This part ends the travel of a shoulder hinge at both ends and fills the corner beside it against fingers.

From the hinge axis, x outward, y up, angles from x:
- Two side plates, inner faces 25 mm apart. Two 8 mm posts between them at (-30, -7) and (-36, 5).
- The plates' inner edge rises from (-27, -44), slanting 26° inward, to y = 14, where the corner is rounded to 12 mm radius. A strap loop needs 6 mm inside this edge, from 4 to 45 mm along it.
- The arm's hub turns between the plates: 24 mm radius, with a central slit 7 mm wide. The slit's end face must stop at 160°, with 1.8 kN.
- At the other end, a link's eye, 14 mm across and 6 mm thick, stops in the slit. Its centre is then at 22 mm radius and 262°; 1.5 kN.
- A slice of 6 mm polyurethane cord softens the upper stop.
- 600 a year.

Both stops can lie inside the hub's slit, where no finger reaches. A tooth 6.4 mm thick enters it, leaving 0.3 mm each side. Its top face lies at 160°, and its underside has a round seat of 7 mm radius for the eye.

The cord sits in a pocket of 5.9 mm at 18 mm radius and stands 0.8 mm proud, so it is squeezed before metal meets metal. The pocket's mouth is only 5 mm wide, which keeps the cord in. About 6 mm of the face is left to bear: 1.8 kN on 6 × 6.4 mm is under 50 MPa. I use 7075, hard anodised against wear.

Outside the slit, the block is 24.8 mm wide and follows the round hub at 1 mm, a gap that never closes as the arm turns. A relief 6.5 mm deep clears the strap, except at its upper end: there the 3.5 mm corner radius leaves only 4.8 mm at 45 mm along the edge, where the loop needs 6. The relief must run 1.5 mm further up the edge; that gives 6.2 mm, and still leaves 3.8 mm of wall to the upper post's hole. Stop faces, post holes and pocket are milled in one set-up, since together they fix the end angles.

The part in build123d (millimetres):

```python
"""Stop block. It fills the corner of the head, between the two side plates (cheeks), up to 1 mm from the round hub of the arm's root; within the hub only its tooth is left.
The origin lies on the axis of the strut that carries the head, 14 mm inward of the hinge axis (the pivot)."""

import math
from build123d import *

UP = (Align.CENTER, Align.CENTER, Align.MIN)
EDGE = 0.3  # broken edge
PIVOT_X = 14  # outward of the strut's axis
LOWEST = 7
CRANK, CRANK_LAG = 22, 15  # the link's eye: its radius about the pivot, and the degrees by which it lags the arm
LINK_EYE = 14
CHEEK_OUT = 16
CHEEK_T = 3.5
CHEEK_TOP, CHEEK_CORNER, CHEEK_SLANT = 14, 12, 26
WAIST_X, WAIST_Y, WAIST_R = 13, -44, 15
TONGUE_Y, TONGUE_R, TIP_Y, TIP_R = -80, 60, -132, 6
STRAP_BAR = 4
STRAP_SLOT_L = 42
STRAP_SLOT_AT = 24.5
STRAP_ROOM = 6.5
POST_D = 8
STOP_POST, CORNER_POST = (-16, -7), (-22, 5)
BLOCK_GAP, BLOCK_PLAY, BLOCK_R, BLOCK_BOTTOM = 1, 0.2, 3.5, -13
TOOTH, TOOTH_TIP, TOOTH_T = (160, 250), 12, 6.4  # its faces as angles about the pivot
BUMPER_D, BUMPER_PROUD, BUMPER_RADIUS, BUMPER_GRIP, BUMPER_MOUTH = 6, 0.8, 18, 0.1, 5  # in the tooth's top, ahead of the metal
ROOT_HUB = 24
CHEEK_IN = CHEEK_OUT - CHEEK_T


def polar(r, degrees):
    return Vector(r * math.cos(math.radians(degrees)), r * math.sin(math.radians(degrees)))


def bore(d, z0, z1, lead=EDGE, mouths=(0, 1)):
    """What a hole from z0 up to z1 takes away, with a lead-in at its open ends."""
    r, low, high = d / 2, lead * (0 in mouths), lead * (1 in mouths)
    corners = [(0, z0), (r + low, z0), (r, z0 + low), (r, z1 - high), (r + high, z1), (0, z1)]
    with BuildPart() as part:
        with BuildSketch(Plane.XZ):
            Polygon(*dict.fromkeys(corners), align=None)
        revolve(axis=Axis.Z)
    return part.part


def near(vertices, *points):
    return [vertices.sort_by_distance(Vector(p))[0] for p in points]


def strap_bar(side):
    """The middle of the bar beside a cheek's strap slot; x points off the cheek, y along the bar. Side 1 is outward."""
    turn = Pos(side * WAIST_X, WAIST_Y) * Rot(0, 0, -side * CHEEK_SLANT) * Pos(-side * STRAP_BAR / 2, STRAP_SLOT_AT)
    return turn * Rot(0, 0, 90 - 90 * side)


def cheek_outline():
    corner = WAIST_X + (CHEEK_TOP - WAIST_Y) * math.tan(math.radians(CHEEK_SLANT))
    with BuildSketch() as sketch:
        Polygon((-corner, CHEEK_TOP), (-WAIST_X, WAIST_Y), (-WAIST_X, TONGUE_Y), (-TIP_R, TIP_Y), (TIP_R, TIP_Y), (WAIST_X, TONGUE_Y), (WAIST_X, WAIST_Y), (corner, CHEEK_TOP), align=None)
        for x, y, r in ((corner, CHEEK_TOP, CHEEK_CORNER), (WAIST_X, WAIST_Y, WAIST_R), (WAIST_X, TONGUE_Y, TONGUE_R), (TIP_R, TIP_Y, TIP_R)):
            fillet(near(sketch.vertices(), (x, y), (-x, y)), r)
    return sketch.sketch


FACES = (Rot(0, 0, 0), Rot(180, 0, 0))  # toward one cheek and toward the other
BLOCK_T = 2 * CHEEK_IN - BLOCK_PLAY
EYE_FOLDED = Vector(PIVOT_X, 0) + polar(CRANK, LOWEST - CRANK_LAG - 90)  # the crank, with the arm on its lower stop
BUMPER_AT = Pos(PIVOT_X, 0) * Rot(0, 0, TOOTH[0]) * Pos(BUMPER_RADIUS, BUMPER_D / 2 - BUMPER_PROUD)  # y points into the tooth


def block_outline():
    """The head's inner corner, with the tooth that reaches into the root's slit and lies flush with its hub."""
    pivot, edge, far = Vector(PIVOT_X, 0), strap_bar(-1) * Pos(STRAP_BAR / 2, 0), 100
    notch = (edge * Pos(-STRAP_ROOM, -STRAP_SLOT_L / 2)).position
    knee = pivot + (-math.sqrt(ROOT_HUB**2 - BLOCK_BOTTOM**2), BLOCK_BOTTOM)
    with BuildSketch() as sketch:
        offset(cheek_outline(), -BLOCK_GAP)
        with Locations((0, BLOCK_BOTTOM)):
            Rectangle(far, far, align=(Align.CENTER, Align.MIN), mode=Mode.INTERSECT)
        with Locations(pivot):
            Circle(ROOT_HUB)
            Circle(TOOTH_TIP, mode=Mode.SUBTRACT)
        Polygon(pivot, *[pivot + polar(far, angle) for angle in TOOTH], align=None, mode=Mode.INTERSECT)
        with Locations(edge):  # room for a strap round the cheek's bar
            Rectangle(2 * STRAP_ROOM, STRAP_SLOT_L, mode=Mode.SUBTRACT)
        with Locations(EYE_FOLDED):  # the seat of the push link's eye
            Circle(LINK_EYE / 2, mode=Mode.SUBTRACT)
        fillet(near(sketch.vertices(), notch, knee), BLOCK_R)
        fillet(near(sketch.vertices(), edge.position, pivot + polar(ROOT_HUB, TOOTH[1]), *[pivot + polar(TOOTH_TIP, angle) for angle in TOOTH]), BLOCK_GAP)
    return sketch.sketch


with BuildPart() as part:
    extrude(block_outline(), BLOCK_T / 2, both=True)
    with Locations(*[Pos(PIVOT_X, 0) * face * Pos(0, 0, TOOTH_T / 2) for face in FACES]):
        Cylinder(ROOT_HUB + BLOCK_GAP, BLOCK_T, align=UP, mode=Mode.SUBTRACT)
    with Locations(STOP_POST, CORNER_POST):
        add(bore(POST_D, -BLOCK_T / 2, BLOCK_T / 2), mode=Mode.SUBTRACT)
    with Locations(BUMPER_AT):
        Cylinder((BUMPER_D - BUMPER_GRIP) / 2, TOOTH_T, mode=Mode.SUBTRACT)
        Box(BUMPER_MOUTH, BUMPER_D, TOOTH_T, align=(Align.CENTER, Align.MAX, Align.CENTER), mode=Mode.SUBTRACT)

result = part.part
```
